- Clamps a wire in a circuit breaker's terminal: a screw draws this part forward, and it presses the wire against the back of a fixed copper tongue.
- Datum: the tongue's front face, on which the screw's tip stands. The tongue is 1.2 mm thick and 8 mm wide.
- Screw: M5 x 0.8. It turns without moving along its axis. Its head begins 13.2 mm in front of the datum.
- Wires: 0.75 to 25 mm², solid or stranded, about 1 to 6.5 mm across; or comb pins of 4 x 1.5 mm.
- Room: 13.1 mm across the tongue and 8.7 mm along the wire, from 11.25 mm behind the datum to the screw's head. The pocket's walls stop it turning.
- Load: 3 N m on the screw, or about 3 / (0.2 x 0.005) = 3,000 N of pull.
- Eight terminals to a breaker, 2,400,000 a year.

The 3,000 N should close in metal, so the cage is a ring of 2 mm steel strip folded round tongue and wire. Each side wall is 2 x 8.4 mm, which gives 3,000 / 33.6 = 89 MPa.

Strip of 2 mm holds only two and a half threads, so the ends lap in front of the tongue and are tapped together. That makes five threads, about as many as in an M5 nut.

Open, the throat is 8 mm deep and 8.8 mm wide. It closes by 7.8 mm, until the floor's round corners meet the tongue. The 0.2 mm that remains still clamps the thinnest wire.

A thin wire at mid-span is the hard case for the floor. On free ends it would bend under 3,000 x 10.8 / 4 = 8,100 N mm. The side walls, as thin as the floor and about 12.5 mm long, take back only 3,000 x 10.8² / 8 / (10.8 + 12.5) = 1,900 N mm, which leaves 6,200 / 5.6 mm³ = 1,100 MPa. Soft DC01 would bend, so the cage is case hardened 0.4 mm deep to 50 HRC, then zinc plated and baked. The hard skin alone carries the floor's load at 6,200 / (8.4 x 0.4 x 1.6) = 1,150 MPa, against a strength of about 1,700 MPa at 50 HRC. Whether it bears 3 N m is to be tested.

Stamping and folding suit 2.4 million a year.

The model, in build123d:

```python
"""Cage. Folded, case-hardened strip; its two ends lap and are tapped together, five threads deep like an M5 nut.

X runs across the tongue, Y forward and Z along the wire. The datum, the tongue's front face, is at Y = 24 (MOUTH_FRONT); the cage is drawn open.
"""

from build123d import *

MOUTH_FRONT = 24
SCREW_D = 5
CAGE_T, CAGE_R, CAGE_L, CAGE_W, CAGE_OPEN = 2, 1, 8.4, 12.8, 8
STRIP_T = 1.2
TONGUE = MOUTH_FRONT - STRIP_T
CAGE_BACK = TONGUE - CAGE_OPEN - CAGE_T
CAGE_SIDE, CAGE_FLAP = (CAGE_W - CAGE_T) / 2, MOUTH_FRONT + 0.3 + CAGE_T / 2
CAGE_FRONT = CAGE_FLAP + 1.5 * CAGE_T + 0.06
CAGE_PATH = [(3.7, CAGE_FLAP), (-CAGE_SIDE, CAGE_FLAP), (-CAGE_SIDE, CAGE_BACK + CAGE_T / 2), (CAGE_SIDE, CAGE_BACK + CAGE_T / 2),
             (CAGE_SIDE, CAGE_FRONT - CAGE_T / 2), (-4.4, CAGE_FRONT - CAGE_T / 2)]
UP = (Align.CENTER, Align.CENTER, Align.MIN)


def band(path, thick, inside, play=0):
    """The edge of a strip that is bent along a centre line."""
    with BuildSketch() as edge:
        with BuildLine():
            FilletPolyline(path, radius=inside + thick / 2)
        trace(line_width=thick + 2 * play)
    return edge.sketch


with BuildPart() as cage:
    extrude(band(CAGE_PATH, CAGE_T, CAGE_R), CAGE_L / 2, both=True)
    with Locations(Plane((0, TONGUE, 0), z_dir=(0, 1, 0))):
        Cylinder(SCREW_D / 2, 10, align=UP, mode=Mode.SUBTRACT)

result = cage.part
```
